One link of a robot gripper's finger, swinging between the palm and the fingertip's carrier. Its two pivots are parallel, 57.15 mm apart.

At the palm pivot, the link straddles a body 29 mm wide that reaches 28 mm toward the other pivot. Two 5 mm pins stick out of it, one on each side, to 19.5 mm from the middle. They run in polymer bushes, 6 mm outside and 4 mm long, which you house. At the other pivot it straddles the carrier, 15 mm wide, which needs 5 mm of room round the pivot. A 5 mm pin, 32 mm long, is held fast in your part there.

With a part gripped at the very tip, the link is pulled with 700 N. When the work touches the link itself, it is pushed sideways with up to 340 N, about 40 mm from the palm pivot. Dusty hall. 10,000 a year.

Two forks back to back make an H, with a web between them. I mill it from 6061-T6 flat bar in two directions and anodise it black.

The long cheeks clear the palm by 0.3 mm a side and are 4.7 mm thick, enough for the 4 mm bushes, which makes the link 39 mm wide there. At the carrier the gap is 15.3 mm and the width 31 mm, so the 32 mm pin is gripped over 7.85 mm in each cheek. The web lies from 33 to 48 mm, past the palm's end and short of the carrier, and makes both cheeks share the load.

The bar is 11 mm deep. The bush eyes are weakest in tension: 700 / (2 × 5 × 4.7) = 15 MPa. The sideways push bends the cheeks at the web to about 18 MPa. Both are low, so depth round the 6 mm holes sets the size, not strength. Each cheek also has two 2.5 mm holes.

The model, in FreeCAD:

```python
"""Inner bar."""

import FreeCAD as App
import Part
from FreeCAD import Vector

PALM_HALF = 14.5
LINK = 57.15
PIN = 5
BUSH = 6
SIDE_PLAY = 0.15
CARRIER_WIDE = 15
INNER_WIDE, INNER_TIP_WIDE, INNER_THICK, INNER_WEB, INNER_EDGE, INNER_TIP_EDGE = 39, 31, 11, (33, 48), 0.6, 41


def inner_bar(wide):
    """A slot-shaped bar with chamfered rims."""
    r = INNER_THICK / 2
    z = -wide / 2
    outline = Part.Wire([
        Part.LineSegment(Vector(0, -r, z), Vector(LINK, -r, z)).toShape(),
        Part.Arc(Vector(LINK, -r, z), Vector(LINK + r, 0, z), Vector(LINK, r, z)).toShape(),
        Part.LineSegment(Vector(LINK, r, z), Vector(0, r, z)).toShape(),
        Part.Arc(Vector(0, r, z), Vector(-r, 0, z), Vector(0, -r, z)).toShape(),
    ])
    bar = Part.Face(outline).extrude(Vector(0, 0, wide))
    rims = [e for e in bar.Edges if abs(abs(e.CenterOfMass.z) - wide / 2) < 1e-4]
    return bar.makeChamfer(INNER_EDGE, rims)


def inner_bar_plan():
    """An H: long cheeks outside the palm, a web, and short cheeks outside the tip carrier."""
    palm_side, carrier_side, (near, far) = PALM_HALF + 2 * SIDE_PLAY, CARRIER_WIDE / 2 + SIDE_PLAY, INNER_WEB
    # The cheeks run past the round ends of the bar
    start, end = -INNER_THICK, LINK + INNER_THICK
    half = [(palm_side, near), (palm_side, start), (INNER_WIDE / 2, start), (INNER_WIDE / 2, near + 2),
            (INNER_TIP_WIDE / 2, near + 6), (INNER_TIP_WIDE / 2, end), (carrier_side, end), (carrier_side, far)]
    points = half + [(-z, x) for z, x in reversed(half)]
    corners = [Vector(x, -INNER_THICK, z) for z, x in points]
    plan = Part.Face(Part.makePolygon(corners + corners[:1])).extrude(Vector(0, 2 * INNER_THICK, 0))
    for size, places in ((2.2, (near, far)), (3, (near + 2, near + 6))):
        edges = [e for e in plan.Edges
                 if abs(e.CenterOfMass.y) < 1e-4 and any(abs(e.CenterOfMass.x - x) < 1e-4 for x in places)]
        plan = plan.makeFillet(size, edges)
    return plan


def inner_bar_holes():
    """Holes right through both cheeks."""
    return [Part.makeCylinder(d / 2, INNER_WIDE, Vector(x, 0, -INNER_WIDE / 2))
            for d, x in ((BUSH, 0), (PIN, LINK), (2.5, 17), (2.5, 25))]


tip_end = inner_bar(INNER_TIP_WIDE)
palm_end = inner_bar(INNER_WIDE).common(
    Part.makeBox(INNER_TIP_EDGE + INNER_THICK, 2 * INNER_THICK, 2 * INNER_WIDE,
                 Vector(-INNER_THICK, -INNER_THICK, -INNER_WIDE)))

part = palm_end.fuse(tip_end).removeSplitter()
part = part.common(inner_bar_plan()).removeSplitter()
part = part.cut(inner_bar_holes()).removeSplitter()

result = part
Part.show(result)
```
